At the top of a lifting column, an endless toothed belt runs over an idler that has to be held and tensioned. The idler is 23 mm across its flanges, its core is 15 mm long, and it turns on a loose 5 × 28 mm pin. Belt and idler must go in after the holder is in place. Measured from the belt's middle along the pin, fixed guide faces stand at −13.65 and +15.35 mm. The one at −13.65 mm ends 4 mm above the pin's axis, so a pin can pass in below it. A cap's underside lies 26 mm above the pin; an M4 × 18 countersunk screw comes down through its 6 mm thickness, with a 3.2 mm lock nut below. There are 14 mm free on either side of the pin, across it. The belt pulls down with up to 150 N. Yearly need: 100.

An endless belt cannot be threaded through a closed frame, so this is a fork open at the bottom: belt first, then idler, then the pin from the side. An M3 set screw in the thicker cheek holds the pin.

The block is 28.8 mm wide between faces 29 mm apart. It slides freely, yet cannot turn with the tension screw. The slot is 15.1 mm for the 15 mm core, and its throat lies 13 mm above the pin, 1.5 mm clear of the flanges. Above that, 7 mm of metal carries the M4 thread, and 6 mm remains under the cap for lock nut and adjustment.

In that web 150 N over a 22 mm span gives about 10 MPa, so aluminium 6061-T6 is ample. It is slotted from a block, and both cheeks are reamed in one pass so that the pin lies square.

The part in CadQuery (millimetres):

```python
"""Idler fork. Origin on the idler's axis. The axle slides in, so that the endless belt can be laid over the idler first, and a set screw holds it.
The screw in its top tensions the belt, and a nut under the cap locks that screw."""

import cadquery as cq

SLIP = 0.02
MAST_Y = (1, 41)
CAP_POCKET = (-5, -28, 77)
LIFT_BELT_Y = -14.35
FORK_W = 14
FORK_GAP = 15
FORK_Z = (-6, 20)
FORK_THROAT = 13
AXLE_D = 5
AXLE_SCREW = 11.5
FORK_Y = (CAP_POCKET[1] + 0.1, MAST_Y[0] - 0.1)  # 0.1 clear of each guide face; measured, like LIFT_BELT_Y, from the column's datum


def span(pair):
    return pair[1] - pair[0]


ys, (low, top) = [y - LIFT_BELT_Y for y in FORK_Y], FORK_Z
axle_d = AXLE_D + SLIP

gap = cq.Workplane("XY", origin=(0, 0, low)).box(
    FORK_W, FORK_GAP + 0.1, FORK_THROAT - low, centered=(True, True, False)
)
fork = (
    cq.Workplane("XY", origin=(0, ys[0], low))
    .box(FORK_W, span(ys), span(FORK_Z), centered=(True, False, False))
    .cut(gap)
    .copyWorkplane(cq.Workplane("XZ", origin=(0, ys[0], 0)))
    .cskHole(axle_d, axle_d + 0.6, 90)
    .copyWorkplane(cq.Workplane("ZY", origin=(-FORK_W / 2, AXLE_SCREW, 0)))
    .hole(3, FORK_W / 2)
    .copyWorkplane(cq.Workplane("XY", origin=(0, 0, top)))
    .hole(4, top - FORK_THROAT)
)

result = fork
```
